We need the side wall of the loader's engine hood, usable left and right, 20 a year.

Datum: the hood's front edge at the top of the frame; y rearward, z up. The wall stands on the frame's outer face, which has M8 threads at z = -40 and y = 40, 130, 480 and 820. It joins a 3 mm top sheet whose middle line runs from (0, 670) to (895, 550), turns down with a 200 mm inside radius and ends at (895, 2).

A fender stay leaves the frame between y = 247 and 308, up to z = -31. A hinged door leaf covers y = 70 to 770 and z = 130 to 510. Through the opening behind it a battery must come out, 340 mm long over its foot and 192 mm high. The machine is hosed down and shaken.

The wall only has to close the side, carry a door and stiffen the top sheet, so it is a flat 3 mm S235 sheet, laser-cut, welded and painted. Flat also means that one shape serves both sides.

Its upper and rear edges follow the top sheet but lie 6 to 7 mm outside its middle line. That leaves a ledge of 4.5 to 5.5 mm past the sheet's surface for the weld.

The door opening is 660 × 340 mm with 20 mm corner radii. The leaf laps it by 20 mm all round, and the battery passes with room for hands.

The foot reaches 65 mm down over the frame, with four 9 mm holes 25 mm above its edge. Between y = 180 and 380 it is cut back to the frame's top. The hood can then be lifted off past the fender stay, which ends 31 mm below the notch.

CAD program (FreeCAD, mm):

```python
"""Hood side. x runs rearward and y up, from the ground under the front axle; the hood's front edge at the top of the frame is at (2520, 1110)."""

import math
import FreeCAD as App
import Part
from FreeCAD import Vector

CLEAR = {3: 3.4, 4: 4.5, 5: 5.5, 6: 6.6, 8: 9, 10: 11, 12: 13.5, 20: 22}  # clearance holes, ISO 273
FRAME_Y = (1420, 3400)
FRAME_Z = (400, 1110)
HOOD_Y, HOOD_TOP_Z, HOOD_T, HOOD_R = 2520, 1780, 3, 200
HOOD_LINE = [(HOOD_Y, HOOD_TOP_Z), (FRAME_Y[1] + 15, 1660), (FRAME_Y[1] + 15, FRAME_Z[1] + 2)]
HOOD_BOLTS = [(2560, 1070), (2650, 1070), (3000, 1070), (3340, 1070)]
HOOD_NOTCH = (2700, 2900)
HOOD_DOOR_Y = (2590, 3290)
HOOD_DOOR_Z = (1240, 1620)
HOOD_DOOR_LAP = 20
HOOD_LAND = 6


def rounded(corners):
    """A flat outline through corners (x, y, radius)."""
    points, arcs = [Vector(x, y, 0) for x, y, r in corners], []
    for k, (p, (x, y, r)) in enumerate(zip(points, corners)):
        a = (points[k - 1] - p).normalize()
        b = (points[(k + 1) % len(points)] - p).normalize()
        half = math.acos(a.dot(b)) / 2
        first, last = p + a * (r / math.tan(half)), p + b * (r / math.tan(half))
        middle = p + (a + b).normalize() * (r / math.sin(half) - r)
        arcs.append((first, middle, last))
    edges = []
    for k, (first, middle, last) in enumerate(arcs):
        edges.append(Part.Arc(first, middle, last).toShape())
        ahead = arcs[(k + 1) % len(arcs)][0]
        if (ahead - last).Length > 1e-6:
            edges.append(Part.makeLine(last, ahead))
    return Part.Face(Part.Wire(edges))


def panel(xs, ys, corner):
    return rounded([(xs[0], ys[0], corner), (xs[1], ys[0], corner), (xs[1], ys[1], corner), (xs[0], ys[1], corner)])


front, top, tail = HOOD_LINE
foot, land = HOOD_BOLTS[0][1] - 25, HOOD_LAND
side = rounded([(HOOD_Y, foot, 10), (HOOD_NOTCH[0], foot, 10), (HOOD_NOTCH[0], FRAME_Z[1], 10), (HOOD_NOTCH[1], FRAME_Z[1], 10), (HOOD_NOTCH[1], foot, 10),
                (tail[0] + land, foot, 10), (top[0] + land, top[1] + land, HOOD_R + land), (HOOD_Y, front[1] + land, 5)])
door = panel(*[(low + HOOD_DOOR_LAP, high - HOOD_DOOR_LAP) for low, high in (HOOD_DOOR_Y, HOOD_DOOR_Z)], 20)

part = side.extrude(Vector(0, 0, HOOD_T))
part = part.cut(door.extrude(Vector(0, 0, HOOD_T)))
for x, y in HOOD_BOLTS:
    part = part.cut(Part.makeCylinder(CLEAR[8] / 2, HOOD_T + 2, Vector(x, y, -1)))

result = part
Part.show(result)
```
